- Purpose: stop air leaking between a blower's casing and its removable inlet cover.
- Casing face: flat painted steel, upright, with a 325 mm round opening.
- Cover: flat painted steel, 364 mm in diameter, on the same centre.
- Eight M6 bolts on a 344 mm circle. Round each sits a metal stop, 12 mm in diameter, that holds the two faces 2 mm apart.
- Pressure difference: up to 600 Pa.
- Air: damp, with some cooking grease, up to 40 °C.
- The cover comes off for service and may shift 1 mm sideways when it is centred.
- 400 a year.

With the gap fixed at 2 mm, the seal only has to be soft and a little thicker. Closed-cell NBR sponge of 3 mm is squeezed by a third, which takes up waviness in thin sheet between bolts 132 mm apart. Closed cells don't soak up water, and NBR stands grease.

The ring fills the whole land, 325 mm inside and 364 mm outside. The sponge is bought self-adhesive on one side and stuck to the casing, since a loose ring would drop off the upright face. Eight 12 mm holes fit round the stops and keep them in place while the cover goes on. Sponge remains on both sides of each hole, 3.5 mm inside and 4 mm outside, so the seal runs unbroken past every bolt.

A steel-rule die cuts the ring and its holes in one stroke. Such a die is cheap enough for 400 a year, and sponge needs nothing harder.

The part in FreeCAD (millimetres):

```python
"""Gasket."""

import math

import FreeCAD as App
import Part
from FreeCAD import Vector

OPENING_D = 325  # the wheel passes through it
COVER_D = 364
BOLT_PCD = 344
BOLTS = 8
GASKET_T = 3
SPACER_D = 12

disc = Part.makeCylinder(COVER_D / 2, GASKET_T)
cutters = [Part.makeCylinder(OPENING_D / 2, GASKET_T)]
for i in range(BOLTS):
    angle = 2 * math.pi * i / BOLTS
    centre = Vector(BOLT_PCD / 2 * math.cos(angle), BOLT_PCD / 2 * math.sin(angle), 0)
    cutters.append(Part.makeCylinder(SPACER_D / 2, GASKET_T, centre))

result = disc.cut(cutters)
Part.show(result)
```
